The round base of a robot has a service hatch, through which a fitter retightens bearing screws and reaches the backs of sockets. Something has to close it.

- The base is a drum of Ø640 outside. The hatch is 160 wide, measured along the middle of the 10 thick wall, which makes 162.5 on the outside, and 160 high.
- Datum: the hatch's middle. Four M5 threads in the wall lie 90 to each side, measured along its outside, and 72 up and down.
- Flour and feed dust must stay out, and hands too. No other load.
- Free wall round the hatch: 240 to each side, 150 down, 115 up.
- It comes off at service, with a hand tool only.
- 120 a year.

A flat sheet would touch the drum only along one upright line, so the cover is rolled to the drum's own radius of 320 mm and lies against it all over. It is 2 mm DC01, laser-cut with its holes, rolled and painted. No tool has to be made for it.

It measures 200 mm along the wall and 180 mm in height. That laps the opening by 18.7 mm at each side, where the screws are, and by 10 mm above and below. The four holes are Ø5.5 for M5, 8.7 mm outside the opening's edge and 10 mm inside the cover's.

There is no gasket: the overlap keeps out settling dust, not a jet of water.

The part in FreeCAD (millimetres):

```python
"""Drum cover, about the drum's axis, which is z; the hatch's middle lies on the drum's outside at x = 320, z = 0."""

import math
import FreeCAD as App
import Part
from FreeCAD import Vector

CLEAR = {3: 3.4, 4: 4.5, 5: 5.5, 6: 6.6, 8: 9, 10: 11, 12: 13.5, 16: 17.5, 20: 22}


def polar(r, angle):
    return r * math.cos(math.radians(angle)), r * math.sin(math.radians(angle))


def corners(x, y):
    return [(-x, -y), (x, -y), (x, y), (-x, y)]


DRUM_D = 640
DRUM_HATCH = dict(d=DRUM_D, angle=0, z=180, w=160, h=160, rim=20)  # for the bearing's screws and grease nipple, and the sockets' backs
HATCH_T = 2


def hatch_screws(hatch):
    """M5 in the cover's corners, each as its angle and height from the hatch's middle."""
    return corners(math.degrees((hatch["w"] + hatch["rim"]) / hatch["d"]), hatch["h"] / 2 - 8)


def cover_size(hatch):
    """Its arc in degrees, and its height."""
    return 2 * math.degrees((hatch["w"] + 2 * hatch["rim"]) / hatch["d"]), hatch["h"] + hatch["rim"]


hatch = DRUM_HATCH

arc, high = cover_size(hatch)
inner = hatch["d"] / 2
outer = inner + HATCH_T
profile = Part.Face(Part.makePolygon([
    Vector(inner, 0, -high / 2),
    Vector(inner, 0, high / 2),
    Vector(outer, 0, high / 2),
    Vector(outer, 0, -high / 2),
    Vector(inner, 0, -high / 2),
]))
profile.rotate(Vector(0, 0, 0), Vector(0, 0, 1), -arc / 2)
piece = profile.revolve(Vector(0, 0, 0), Vector(0, 0, 1), arc)

for angle, z in hatch_screws(hatch):
    start = Vector(*polar(outer + HATCH_T, angle), z)
    inward = Vector(*polar(-1, angle), 0)
    piece = piece.cut(Part.makeCylinder(CLEAR[5] / 2, 3 * HATCH_T, start, inward))

result = piece
Part.show(result)
```
